When current flows, a ring magnet pulls this part back by 0.15 mm and frees the brake. Without current, springs push it against a lined disc.

From the shaft axis:
- Magnet poles: an inner ring from 16 to 32 mm in diameter, and an outer one from 49 to 66 mm.
- Six springs, 5.6 mm across and 60 N each, press at radius 28.5 mm, at 15° and every 60° from there.
- Three fixed spacers, 8 mm across, pass it at radius 28.5 mm, at 30°, 150° and 274°. They guide it and stop it turning.
- The lining covers 35 to 48 mm in diameter.
- A retaining ring, 18.1 mm across, turns in the middle.
- The disc's hub, 22 mm across its corners, turns just in front of it. The hub's end is level with the face that meets the lining, and this part moves over it as the linings wear.

It takes 2.5 N m of braking torque. Dry, up to 110 °C; 2,000 pieces a year.

The part carries magnetic flux, so it is soft S235, laser-cut, ground on both faces and nickel plated against rust.

The outside matches the outer pole at 66 mm. The bore is 23 mm, which clears the hub's corners by 0.5 mm all round, and the retaining ring by more, and leaves 389 mm² over the inner pole. All flux from that pole crosses the section at 32 mm in diameter. A thickness of 3.8 mm gives π x 32 x 3.8 = 382 mm² there, about as much as the pole face.

The spacers pass through slots 8.2 mm wide that are open at the rim. A closed hole would leave only 0.4 mm of steel outside it. The rim corners of the slots have R1. Braking puts 2.5 / 0.0285 = 88 N on the spacers, which the slot walls carry easily. Every spring still bears fully on metal, about 0.5 mm from the nearest slot.

The part in OpenSCAD (millimetres):

```openscad
// Brake armature.

$fn = 192;

BRAKE_OD = 66;
ARMATURE_T = 3.8;
ARMATURE_BORE = 23;
BRAKE_R = 28.5;
BRAKE_ANGLES = [30, 150, 274];
SPACER_D = 8;
SPACER_PLAY = 0.2;
CORNER_R = 1;
eps = 0.01;

// Slot along x, from its first centre at the origin
module slot(length, d) {
    hull()
        for (x = [0, length])
            translate([x, 0])
                circle(d = d);
}

// Disc with a notch for each spacer, open at the rim
module notched_disc() {
    difference() {
        circle(d = BRAKE_OD);
        for (a = BRAKE_ANGLES)
            rotate(a)
                translate([BRAKE_R, 0])
                    slot(SPACER_D, SPACER_D + SPACER_PLAY);
    }
}

module armature() {
    difference() {
        linear_extrude(height = ARMATURE_T)
            offset(r = CORNER_R)
                offset(delta = -CORNER_R)
                    notched_disc();
        translate([0, 0, -eps])
            cylinder(d = ARMATURE_BORE, h = ARMATURE_T + 2 * eps);
    }
}

armature();
```
